Lower half of a small two-wheeled classroom robot; it carries everything else. Sizes in mm from the middle of its underside, 14 above the floor.
- Two servos, cases 22.8 × 12.2, enter through side faces 69 apart. Outputs 14.5 up and 14.5 ahead, case middles 9.2 ahead, ear holes 27.8 apart. Leads leave at the front end. A 6 thick clamp sits behind each wall.
- Castor cup, 18 across, 23.5 behind, enters by 2; its mount's screws are 27 apart.
- Two sensor hoods, 13.1 × 8.7, at ±13 and 29.5 ahead, slide 10 vertically; an M3 screw and a 6 mm spring work between them.
- Battery holder 52 × 22.5 × 24.5, strapped in above the castor.
- Head, 64 × 69, corners R4, stands 5 deep from 38 up. Its lugs, 9 wide, hang 8 lower, 14 behind; M3 screws enter them.
- Front opening at least 35 × 7.
- 90 N down through the head; servos reach 58 °C.
- 150 a year.

Sleeves, ribs, ledge and nest in one piece suit a filament print, floor down. PETG stands the servos' 58 °C.

The walls are 2.25 mm and the floor 2. The head has 0.25 mm a side and rests on a 1.5 mm ledge, which grows out of the wall at 45 degrees so that it needs no support. Notches in the ledge pass the lugs.

Each servo window is 23.3 × 12.7 mm with a notch for the lead. A rib 6.25 mm behind the wall backs the clamp while its screws are driven, and cradles the case. The hoods run in sleeves whose low part, 6 mm up, stops the carriage; the outer ends rise to 18 mm for longer guidance.

The holder stands 4 mm up, over the castor's screw heads, between stops and a 3 mm bulkhead with a slot for the strap. The front window, 42 mm wide, is open to the rim, so nothing has to bridge it.

CAD program (FreeCAD, mm):

```python
"""Body."""

import FreeCAD as App
import Part
from FreeCAD import Vector

PLAY = 0.25  # a side, between a print and what slides into it
LEAD_IN = 0.4  # chamfer at the mouth of each seat
SMALL_CLEAR = 2.4
CASTOR_CLEAR = 2.6
M3_CLEAR = 3.4
M3_SUNK_HEAD = 6.7
SERVO_L = 22.8
SERVO_W = 12.2
SERVO_NOSE = 6.1  # output from the nearer end of the case
SERVO_MID = SERVO_NOSE - SERVO_L / 2
EAR_PITCH = 27.8
WHEEL_D = 57
CLEARANCE = 14  # underside above the ground
BODY_W, BODY_H, BODY_R = 69, 43, 5
BODY_CHAMFER, BODY_BLEND = 2, 4  # the lower edge leaves the underside at 45 degrees and rounds into the wall
BODY_D = 74  # deep enough for the cells to stand behind the servos
WALL = 2.25
FLOOR = 2
OVERLAP, LEDGE = 5, 1.5  # the head stands this deep in the rim, on a ledge
WINDOW_W, WINDOW_H = 42, 13
AXLE_Y, AXLE_Z = 22.5 - BODY_D / 2, WHEEL_D / 2 - CLEARANCE
SERVO_Y = AXLE_Y - SERVO_MID
SERVO_WINDOW_L, SERVO_WINDOW_W = SERVO_L + 2 * PLAY, SERVO_W + 2 * PLAY  # for an MG90S case
NOTCH_L, NOTCH_W = 1.5, 5  # passes the servo's lead
RIB_T = 2
CASTOR_Y = 23.5
CASTOR_CUP_D = 18
MOUNT_PITCH = 27
CLAMP_T = 6
CLAMP_LEG = 5
CLAMP_L = SERVO_WINDOW_L + 2 * CLAMP_LEG
HEAD_R = 4
LUG_Y, LUG_W, LUG_DROP = 14, 9, 8  # a lug on each side, behind the middle, so that the head enters one way round only
LUG_SCREW_Z = -3.5
LINE_X, LINE_Y = 13, 7.5 - BODY_D / 2  # they straddle a 19 mm tape, as far ahead of the axle as the wall allows
OPTIC_L = 10.2
OPTIC_W = 5.8
HOOD_WALL = 1.2
HOOD_L, HOOD_W = OPTIC_L + 2 * (PLAY + HOOD_WALL), OPTIC_W + 2 * (PLAY + HOOD_WALL)
GUIDE_WALL, GUIDE_STOP, GUIDE_H = 1.5, 6, 18  # sleeves in the body: the deck comes down on their low part
GUIDE_CHAMFER = 1.2  # the corner of each sleeve that a servo's lead passes
LINE_BOARD_W = 35
SPRING_D = 6
SEAT_D, SEAT_H = 8.6, 1.5  # a cup round each end of the spring
HOLDER_L = 52
HOLDER_D = 22.5
HOLDER_Y, HOLDER_Z = BODY_D / 2 - WALL - LEDGE - PLAY - HOLDER_D / 2, FLOOR + 2  # its place in the body: low, and as far back as it can be lifted past the ledge
NEST_TOP, NEST_RIB_X, BULKHEAD_T = 12, 20, 3
BULKHEAD_Y = -(HOLDER_D + BULKHEAD_T) / 2 - PLAY  # from the holder's middle
STRAP_W = 10


def block(l, w, h, x, y, z):
    """Box centred on x and y, standing on z."""
    return Part.makeBox(l, w, h, Vector(x - l / 2, y - w / 2, z))


def rounded_block(w, d, r, z, h):
    """Block on the z axis with rounded upright edges."""
    b = block(w, d, h, 0, 0, z)
    return b.makeFillet(r, [e for e in b.Edges if e.BoundBox.ZLength > h / 2])


def rectangle(l, w, z):
    x, y = l / 2, w / 2
    return Part.makePolygon([Vector(-x, -y, z), Vector(x, -y, z), Vector(x, y, z), Vector(-x, y, z), Vector(-x, -y, z)])


def lead_in(l, w):
    """Flared mouth of an l x w opening, from z = 0 down."""
    return Part.makeLoft([rectangle(l + 2 * LEAD_IN, w + 2 * LEAD_IN, 0), rectangle(l, w, -LEAD_IN)], True, True)


def prism(points, direction):
    return Part.Face(Part.makePolygon(points + points[:1])).extrude(direction)


def sunk_hole(radius, sink_radius, y):
    """Hole through the floor, countersunk at 90 degrees from the underside."""
    hole = Part.makeCylinder(radius, FLOOR, Vector(0, y, 0))
    return hole.fuse(Part.makeCone(sink_radius, radius, sink_radius - radius, Vector(0, y, 0)))


room_w, room_d, room_r = BODY_W - 2 * WALL, BODY_D - 2 * WALL, HEAD_R + PLAY
seat_z = BODY_H - OVERLAP
body = rounded_block(BODY_W, BODY_D, BODY_R, 0, BODY_H)
body = body.makeChamfer(BODY_CHAMFER, [e for e in body.Edges if e.BoundBox.ZMax < 0.1])
body = body.makeFillet(BODY_BLEND, [e for e in body.Edges if abs(e.CenterOfMass.z - BODY_CHAMFER) < 0.1])

# the room: it closes in at 45 degrees under the ledge that carries the head
room = rounded_block(room_w, room_d, room_r, FLOOR, seat_z - 1 - FLOOR)
room = room.makeChamfer(LEDGE, [e for e in room.Edges if e.BoundBox.ZLength < 0.1])
room = room.fuse([
    rounded_block(room_w - 2 * LEDGE, room_d - 2 * LEDGE, room_r - LEDGE, seat_z - 1, 1),
    rounded_block(room_w, room_d, room_r, seat_z, OVERLAP),
])
body = body.cut(room)
rim = [
    e for e in body.Edges
    if e.BoundBox.ZMin > BODY_H - 0.1
    and all(abs(v.X) < room_w / 2 + 0.1 and abs(v.Y) < room_d / 2 + 0.1 for v in e.Vertexes)
]
body = body.makeChamfer(LEAD_IN, rim)

# front window, open to the rim
body = body.cut(block(WINDOW_W, 4 * WALL, WINDOW_H, 0, -BODY_D / 2, BODY_H - WINDOW_H))

# notches in the ledge for the head's lugs, and the holes for their screws
body = body.cut(block(room_w, LUG_W + 2 * PLAY, LUG_DROP, 0, LUG_Y, seat_z - LUG_DROP))
body = body.cut(Part.makeCylinder(M3_CLEAR / 2, BODY_W, Vector(-BODY_W / 2, LUG_Y, seat_z + LUG_SCREW_Z), Vector(1, 0, 0)))

# servos: a window with a notch for the lead, two ear holes, and a rib that cradles the case and backs its clamp
for side in (-1, 1):
    rib_x = side * (room_w / 2 - CLAMP_T - PLAY - RIB_T / 2)
    body = body.fuse(block(RIB_T, CLAMP_L, AXLE_Z - SERVO_WINDOW_W / 2 - FLOOR, rib_x, SERVO_Y, FLOOR))
    x = side * (BODY_W - WALL) / 2
    body = body.cut(block(WALL, SERVO_WINDOW_L, SERVO_WINDOW_W, x, SERVO_Y, AXLE_Z - SERVO_WINDOW_W / 2))
    body = body.cut(block(WALL, 2 * NOTCH_L, NOTCH_W, x, SERVO_Y - SERVO_WINDOW_L / 2, AXLE_Z - NOTCH_W / 2))
    for y in (SERVO_Y - EAR_PITCH / 2, SERVO_Y + EAR_PITCH / 2):
        body = body.cut(Part.makeCylinder(SMALL_CLEAR / 2, WALL, Vector(side * BODY_W / 2, y, AXLE_Z), Vector(-side, 0, 0)))
    flare = lead_in(SERVO_WINDOW_L, SERVO_WINDOW_W)
    flare.Placement = App.Placement(
        Vector(side * BODY_W / 2, SERVO_Y, AXLE_Z),
        App.Rotation(Vector(0, side, 0), Vector(0, 0, 1), Vector(side, 0, 0), "ZXY"),
    )
    body = body.cut(flare)

# sleeves that guide the line sensors' hoods; their outer ends rise past the carriage's deck
slot_l, slot_w = HOOD_L + 2 * PLAY, HOOD_W + 2 * PLAY
deck = block(LINE_BOARD_W + 4 * PLAY, BODY_D, GUIDE_H, 0, LINE_Y, GUIDE_STOP)
for side in (-1, 1):
    x = side * LINE_X
    sleeve = block(slot_l + 2 * GUIDE_WALL, slot_w + 2 * GUIDE_WALL, GUIDE_H - FLOOR, x, LINE_Y, FLOOR)
    corner = [
        e for e in sleeve.Edges
        if e.BoundBox.ZLength > 1 and e.CenterOfMass.y > LINE_Y and side * e.CenterOfMass.x > LINE_X
    ]
    sleeve = sleeve.makeChamfer(GUIDE_CHAMFER, corner).cut(deck)
    body = body.fuse(sleeve)
    body = body.cut(block(slot_l, slot_w, GUIDE_H, x, LINE_Y, 0))
    body = body.cut(lead_in(slot_l, slot_w).translated(Vector(x, LINE_Y, GUIDE_H)))

# cup of the carriage's spring, and the sunk seat of its screw
cup_base = Vector(0, LINE_Y, FLOOR)
cup = Part.makeCylinder(SEAT_D / 2, SEAT_H, cup_base).cut(Part.makeCylinder(SPRING_D / 2 + PLAY, SEAT_H, cup_base))
body = body.fuse(cup)
body = body.cut(sunk_hole(M3_CLEAR / 2, M3_SUNK_HEAD / 2, LINE_Y))

# nest of the battery holder: a bulkhead with a slot for the strap, two rests with rear stops, and two end stops
front, rear, end = HOLDER_Y + BULKHEAD_Y, HOLDER_Y + HOLDER_D / 2 + PLAY, HOLDER_L / 2 + PLAY
wall_x, wall_y = room_w / 2 + WALL / 2, room_d / 2 + WALL / 2
bulkhead = block(2 * NEST_RIB_X + RIB_T, BULKHEAD_T, NEST_TOP - FLOOR, 0, front, FLOOR)
bulkhead = bulkhead.makeChamfer(1, [
    e for e in bulkhead.Edges
    if e.CenterOfMass.z > NEST_TOP - 0.1 and e.CenterOfMass.y > front + BULKHEAD_T / 2 - 0.1
])
bulkhead = bulkhead.cut(block(STRAP_W + 2, BULKHEAD_T, HOLDER_Z - FLOOR, 0, front, FLOOR))
body = body.fuse(bulkhead)
for x in (-NEST_RIB_X, NEST_RIB_X):
    profile = [(front, FLOOR), (wall_y, FLOOR), (wall_y, NEST_TOP), (rear + 1, NEST_TOP), (rear, NEST_TOP - 1), (rear, HOLDER_Z), (front, HOLDER_Z)]
    body = body.fuse(prism([Vector(x - RIB_T / 2, y, z) for y, z in profile], Vector(RIB_T, 0, 0)))
for side in (-1, 1):
    profile = [(end, FLOOR), (wall_x, FLOOR), (wall_x, NEST_TOP), (end + 1, NEST_TOP), (end, NEST_TOP - 1)]
    body = body.fuse(prism([Vector(side * x, HOLDER_Y - RIB_T / 2, z) for x, z in profile], Vector(0, RIB_T, 0)))

# holes for the castor's cup, which centres its mount, and for the mount's screws
body = body.cut(sunk_hole(CASTOR_CUP_D / 2 + PLAY, CASTOR_CUP_D / 2 + PLAY + LEAD_IN, CASTOR_Y))
for x in (-MOUNT_PITCH / 2, MOUNT_PITCH / 2):
    body = body.cut(Part.makeCylinder(CASTOR_CLEAR / 2, FLOOR, Vector(x, CASTOR_Y, 0)))

result = body.removeSplitter()
Part.show(result)
```
